This part closes the gearbox of a robot vacuum's side brush and carries its motor. Datum: the brush axis at the case's rim; x toward the motor, z up; mm.

- Case rim: 1.5 thick, round circles of 32.8 across at x 0 and 16.5, and 25.6 at x 32.5. Screws of 2.6 at x −20 and 48.5, in spigots 4.4 across and 0.8 high.
- Brush spindle: upper end 4 across at its gear (z −2), tapering to 3.84 at z 4.4, up to z 4.8. It turns at 160 rpm.
- Gear pin at x 16.5: 2 across, up to z 5. The gear on it is 27.7 across, with its top at z 1.7, and must not climb.
- Motor at x 32.5: 24.4 across, face at z 6, boss 6.4 across and 1.5 long, two M2 threads at y ±8.5. Its pinion, 6.3 across, is already on.
- Peak brush torque 0.05 N m; greased, dusty surroundings.
- 120,000 a year, two per robot.

The spindle turns directly in this lid, so I choose nylon, which makes a fair plain bearing at 160 rpm and saves a bush. The part is a shallow injection-moulded tray: 1.5 mm walls that continue the case's rim, and a 1.8 mm roof whose top is the motor's seat at z 6.

Two bosses hang from the roof to z 2. One has a 4.1 mm bore for the spindle, the other holds the gear pin. Both end 0.3 mm above the large gear, and so keep it from climbing. Their bores are blind, which keeps dust out and grease in.

The motor's boss centres in a 6.5 mm hole, and the 6.3 mm pinion passes through the same hole, so the motor can be fitted with its pinion on. The M2 screws go in from inside, with their heads under the roof and clear of the gear.

The ears are 2.2 mm thick, with seats for the case's spigots.

The model, in CadQuery:

```python
"""Brush case lid.

x and y are the brief's; z is 28 more than there, so the case's rim lies at z 28 and the motor's face at z 34.
"""

from math import acos, cos, degrees, radians, sin
import cadquery as cq

SIDES = (1, -1)
SKIN_DRAFT = 1
CLEAR_D = 2.9
SPIGOT_D = 4.4
SLIP = 0.04
MODULE = 0.5
PINION_TEETH = 10
GEAR_PIN_D = 2
MOTOR_D = 24.4
MOTOR_BOSS_D = 6.4
MOTOR_HOLES = 17
ARM_WALL = 1.8
GEAR_W = 4
BRUSH_STAGES = [(PINION_TEETH, 54), (PINION_TEETH, 56)]
BRUSH_SHAFTS = [sum(MODULE * (a + b) / 2 for a, b in BRUSH_STAGES[k:]) for k in range(3)]
BRUSH_CASE_R = 16.4
BRUSH_CASE_EARS = [(-20, 0), (48.5, 0)]
SPLIT_Z = 28
BRUSH_MOTOR_Z = 34
BRUSH_GEAR_Z = 22


def polar(r, angle, centre=(0, 0)):
    return centre[0] + r * cos(radians(angle)), centre[1] + r * sin(radians(angle))


def discs(points, d, z0, z1):
    """Upright cylinders from z0 to z1."""
    return cq.Workplane("XY", origin=(0, 0, z0)).pushPoints(points).circle(d / 2).extrude(z1 - z0)


def pilot(point, z0, z1, d):
    """A cored hole for a screw or pin, with a lead-in at z0."""
    return (
        cq.Workplane("XZ", origin=(point[0], point[1], 0))
        .polyline([(0, z0), (d / 2 + 0.3, z0), (d / 2, z0 + 0.3), (d / 2, z1), (0, z1)])
        .close()
        .revolve(360, (0, 0), (0, 1))
    )


MOTOR_SCREWS = [(0, way * MOTOR_HOLES / 2) for way in SIDES]
BRUSH_MOTOR, BRUSH_PIN = (BRUSH_SHAFTS[0], 0), (BRUSH_SHAFTS[1], 0)
BRUSH_WHEEL_Z = BRUSH_GEAR_Z + GEAR_W + 0.7


def brush_case_outline(inward=0):
    """Circles about the wheel, the pin and the motor, and what lies between their outer tangents."""
    ra, rb = BRUSH_CASE_R - inward, MOTOR_D / 2 + 0.6 - inward
    spread = degrees(acos((ra - rb) / (BRUSH_MOTOR[0] - BRUSH_PIN[0])))
    middle = (90 + spread) / 2
    return (
        cq.Workplane("XY", origin=(0, 0, SPLIT_Z))
        .moveTo(0, -ra)
        .lineTo(BRUSH_PIN[0], -ra)
        .threePointArc(polar(ra, -middle, BRUSH_PIN), polar(ra, -spread, BRUSH_PIN))
        .lineTo(*polar(rb, -spread, BRUSH_MOTOR))
        .threePointArc(polar(rb, 0, BRUSH_MOTOR), polar(rb, spread, BRUSH_MOTOR))
        .lineTo(*polar(ra, spread, BRUSH_PIN))
        .threePointArc(polar(ra, middle, BRUSH_PIN), (BRUSH_PIN[0], ra))
        .lineTo(0, ra)
        .threePointArc((-ra, 0), (0, -ra))
        .close()
    )


def brush_case_ears():
    left, right = BRUSH_CASE_EARS[0][0], BRUSH_CASE_EARS[1][0]
    return cq.Workplane("XY", origin=((left + right) / 2, 0, SPLIT_Z)).slot2D(right - left + 2 * 3.4, 2 * 3.4)


def make_brush_case_lid():
    inner, thrust = BRUSH_MOTOR_Z - ARM_WALL, BRUSH_WHEEL_Z + 3.3
    screws = [(BRUSH_MOTOR[0] + x, y) for x, y in MOTOR_SCREWS]
    return (
        brush_case_outline()
        .extrude(BRUSH_MOTOR_Z - SPLIT_Z, taper=SKIN_DRAFT)
        .union(brush_case_ears().extrude(2.2))
        .cut(brush_case_outline(1.5).extrude(inner - SPLIT_Z, taper=SKIN_DRAFT))
        .union(discs([(0, 0)], 7, thrust, inner))
        .union(discs([BRUSH_PIN], 4.6, thrust, inner))
        .cut(pilot((0, 0), thrust, BRUSH_MOTOR_Z - 0.9, 4.1))
        .cut(pilot(BRUSH_PIN, thrust, BRUSH_MOTOR_Z - 0.9, GEAR_PIN_D + SLIP))
        .cut(discs([BRUSH_MOTOR], MOTOR_BOSS_D + 0.1, inner, BRUSH_MOTOR_Z))
        .cut(discs(screws, 2.2, inner, BRUSH_MOTOR_Z))
        .cut(discs(BRUSH_CASE_EARS, CLEAR_D, SPLIT_Z, SPLIT_Z + 2.2))
        .cut(discs(BRUSH_CASE_EARS, SPIGOT_D + 0.2, SPLIT_Z, SPLIT_Z + 0.8))
    )


result = make_brush_case_lid()
```
